A wheel carrier slides toward a tree trunk. At each end it is pinned to this upright plate, which joins it to a spring block and a slide block. Datum: the carrier's middle; u is outward from the trunk, v up, in mm.

- Carrier pins, 12 mm: (15, −30) and (−9, 72). With the upper one left out, the carrier rocks 4 degrees each way.
- Before pinning, the carrier hangs on a 13 mm peg at (18, 84), lowered in from above. The peg also ends the rocking.
- M8 screws: spring block (−79, −101) and (−79, −69); slide block (−74.5, 45) and (−20.5, 45).
- M8x1 sensor: (20.6, −68).
- Load: 1,920 N along u, from the spring block to the lower pin.
- An identical plate comes from the opposite side; at full travel the middle plane lies at u = −91.6.
- Eight a year, outdoors.

All interfaces lie in one plane, so this is a laser-cut plate, 7.94 mm thick, in 6061-T6. The lower pin presses on its hole with 1,920 ÷ (12 × 7.94) = 20 MPa. The carrier rocks on that pin, so the plate is hard anodised. Pin holes are 12.1 mm, an easy fit by hand. The laser strays by about 0.1 mm in this thickness and the anodising takes another 0.05 mm off a hole, so both are cut at 11 mm and drilled out to 12.1 mm before anodising.

The peg drops into an open notch in the top edge. It stands 114 mm above the rocking pin and swings 114 × sin 4° = 8 mm each way, so the notch is 13 + 2 × 8 = 29 mm wide and its sides are the rocking stops. Its floor lies 0.5 mm below the pinned peg, which leaves the load to the pins.

The inner edge is at u = −89.9, 1.7 mm short of the middle plane, so opposite plates never meet. A 56 mm window takes out metal between the two blocks' screws. The sensor's hole is tapped. One shape serves all four corners.

CAD program (build123d, mm):

```python
"""End plate. The notch in its top takes the carrier's peg, and ends the carrier's rocking."""

from math import radians, sin
from build123d import *

PLATE = 6.35
THICK = 7.94
SLAB = 19.05
CLEAR = {3: 3.4, 4: 4.5, 5: 5.5, 6: 6.6, 8: 9.0}
WHEEL_Y = 370
TOE = 30
MID_Z = 600
LADDER_AT = 42
CROSS_Y = WHEEL_Y - (LADDER_AT + PLATE / 2) * sin(radians(TOE))
ROCK_AT, LOCK_AT, PEG_AT = (15, -30), (-9, 72), (18, 84)  # outward and up from the carrier's middle
CARRIER_PIN_HOLE = 12.1
PEG_D = 13
ROCK = 4
SCREW_Z = 515
ROD_Z = 645
SPRING_TRAVEL = 20
SPRING_BLOCK_T = SLAB
SPRING_BLOCK_SCREW = 16
NUT_FACE = 378
SPRING_BOLT_L = 100
NUT_BLOCK_AT, SPRING_SEAT = NUT_FACE - SLAB, NUT_FACE - SPRING_BOLT_L
SLIDE_SCREWS = (12, 66)
SLIDE_STOP = (56, 78)
SLIDE_AT = NUT_BLOCK_AT - SPRING_TRAVEL - SLIDE_STOP[1]
END_PLATE_NOSE = 257.5
GRIP_SWITCH_AT = (NUT_FACE - SPRING_TRAVEL / 2, 532)
CUT = Mode.SUBTRACT
BOTH = (-1, 1)


def outline(points, radius=0):
    """A polygon with rounded corners."""
    turn = sum(a[0] * b[1] - b[0] * a[1] for a, b in zip(points, [*points[1:], points[0]]))
    with BuildSketch() as sketch:
        Polygon(*(points if turn > 0 else points[::-1]), align=None)
        if radius:
            fillet(sketch.vertices(), radius)
    return sketch.sketch


def holes(d, points):
    """Round holes in the open sketch."""
    with Locations(*points):
        Circle(d / 2, mode=CUT)


def block_screws():
    """Where an end plate is screwed to its spring block and its slide block."""
    return [*[(SPRING_SEAT - SPRING_BLOCK_T / 2, SCREW_Z + k * SPRING_BLOCK_SCREW) for k in BOTH],
            *[(SLIDE_AT + along, ROD_Z) for along in SLIDE_SCREWS]]


nose, (peg, high) = END_PLATE_NOSE - CROSS_Y, PEG_AT
half, floor, top = PEG_D / 2 + (high - ROCK_AT[1]) * sin(radians(ROCK)), high - PEG_D / 2 - 0.5, high + 8
with BuildPart() as p:
    with BuildSketch():
        add(outline([(nose, -113), (-62, -113), (33, -78), (35, -18), (14, 20), (14, 45), (peg + half + 10, 68), (peg + half + 10, top), (peg + half, top),
                     (peg + half, floor), (peg - half, floor), (peg - half, top), (-20, top), (-36, 60), (nose, 57)], 4))
        holes(56, [(-36, -18)])
        holes(CARRIER_PIN_HOLE, [ROCK_AT, LOCK_AT])
        holes(CLEAR[8], [(y - CROSS_Y, z - MID_Z) for y, z in block_screws()])
        holes(8, [(GRIP_SWITCH_AT[0] - CROSS_Y, GRIP_SWITCH_AT[1] - MID_Z)])  # M8x1 proximity switch
    extrude(amount=THICK)

result = p.part
```
